Please design the foot for a countertop kitchen tool that is struck by hand at a slant. Four go on each product, so 240,000 a year.

The foot fits a blind round socket in the underside of a hard plastic box: 16.0 mm across, 3.5 mm deep, with a flat face around it out to 18 mm. The box's nearest sides are 10.3 mm from the socket's axis. Take the flat face as the datum. The counter lies 5 mm below it.

In the worst case a rear foot carries 72 N downward and 42 N sideways, so it must grip a dry worktop with a friction coefficient of about 0.6. It must stay in when the box is lifted, slid about and washed. Fruit juice will reach it, and it must not mark the worktop.

Grip, washing and juice point to silicone, compression moulded in a shut mould that parts at the shoulder.

The plug is 16.3 mm across for the 16.0 mm socket, and a rounded rib half way up the socket brings it to 17.0 mm, so friction holds it without glue. It is 3.2 mm high, 0.3 mm less than the socket's depth, so the shoulder seats before the plug touches bottom. A 0.6 mm chamfer leads it in.

A 10 mm hollow from the top lets the plug give inward as it is pressed home, and leaves 3 mm of solid rubber under it.

The shoulder is 19.5 mm across and 5 mm high, with its lower edge rounded by 1.5 mm. The flat face left is 16.5 mm across, or 214 mm², so 72 N gives 0.34 MPa.

CAD program (CadQuery, mm):

```python
"""Foot."""

import cadquery as cq

FLOOR = 5
FOOT_D = 19.5
SOCKET_D, SOCKET_H, FOOT_SQUEEZE = 16, 3.5, 0.3
FOOT_RIB = 0.35

foot = (
    cq.Workplane("XY", origin=(0, 0, -FLOOR))
    .circle(FOOT_D / 2)
    .extrude(FLOOR)
    .faces("<Z")
    .edges()
    .fillet(1.5)
    .faces(">Z")
    .workplane()
    .circle((SOCKET_D + FOOT_SQUEEZE) / 2)
    .extrude(SOCKET_H - 0.3)
    .faces(">Z")
    .edges()
    .chamfer(0.6)
)

# rib that grips the socket
rib = cq.Solid.makeTorus(
    (SOCKET_D + FOOT_SQUEEZE) / 2 - FOOT_RIB,
    2 * FOOT_RIB,
    cq.Vector(0, 0, SOCKET_H / 2),
    cq.Vector(0, 0, 1),
)
foot = foot.union(cq.Workplane(obj=rib))

# hollow plug
hollow = (
    cq.Workplane("XY", origin=(0, 0, 3 - FLOOR))
    .circle(SOCKET_D / 2 - 3)
    .extrude(2 * FLOOR, taper=-2)
)

result = foot.cut(hollow)
```
